A welded cabinet frame has a sheet floor whose front and rear edges need support. Design the support for one edge.

- Rails of 50.8 mm square tube, with 4 mm corner radius, surround the floor. Their tops are level with its underside.
- The support runs beside one rail for its whole length, between two cross rails whose faces are 1,058.4 mm apart.
- The floor is 1.52 mm sheet, and its edge stops 2 mm short of the rail.
- A fitter may kneel on that edge: 1 kN.
- Nothing may stand above the rails' tops or hang below their undersides.
- It is coated with the frame. Indoor use.
- 240 a year.

The floor needs a level shelf that can be welded to a rail. I use 25.4 mm square steel tube with a 1.5 mm wall, sawn square to 1,058.4 mm so that it fills the space between the cross rails.

Its width puts 23.4 mm of tube under the sheet after the 2 mm gap. Because it is welded along the rail, the kneeling load goes straight into the rail and the tube doesn't have to span the cabinet.

The tube's 2.5 mm corner and the rail's 4 mm corner form a valley at floor level. A weld there can lie below the sheet.  Half the rail's depth stays free below. Mild steel welds to the frame without special filler, and no holes are needed.

CAD program (FreeCAD, mm):

```python
"""Floor ledge."""

import FreeCAD as App
import Part
from FreeCAD import Vector

SIDE = 1160
TUBE = 50.8
MULLION = 25.4
SMALL_WALL = 1.5
SMALL_CORNER = 2.5
CLEAR = SIDE - 2 * TUBE


def prism(wide, high, corner, start, end):
    """A bar along X with rounded long edges."""
    bar = Part.makeBox(end - start, wide, high, Vector(start, -wide / 2, -high / 2))
    long_edges = [e for e in bar.Edges if e.BoundBox.XLength > (end - start) / 2]
    return bar.makeFillet(corner, long_edges)


def tube(wide, high, wall, corner, start, end):
    outer = prism(wide, high, corner, start, end)
    inner = prism(wide - 2 * wall, high - 2 * wall, corner - wall, start, end)
    return outer.cut(inner)


ledge = tube(MULLION, MULLION, SMALL_WALL, SMALL_CORNER, -CLEAR / 2, CLEAR / 2)

result = ledge
Part.show(result)
```
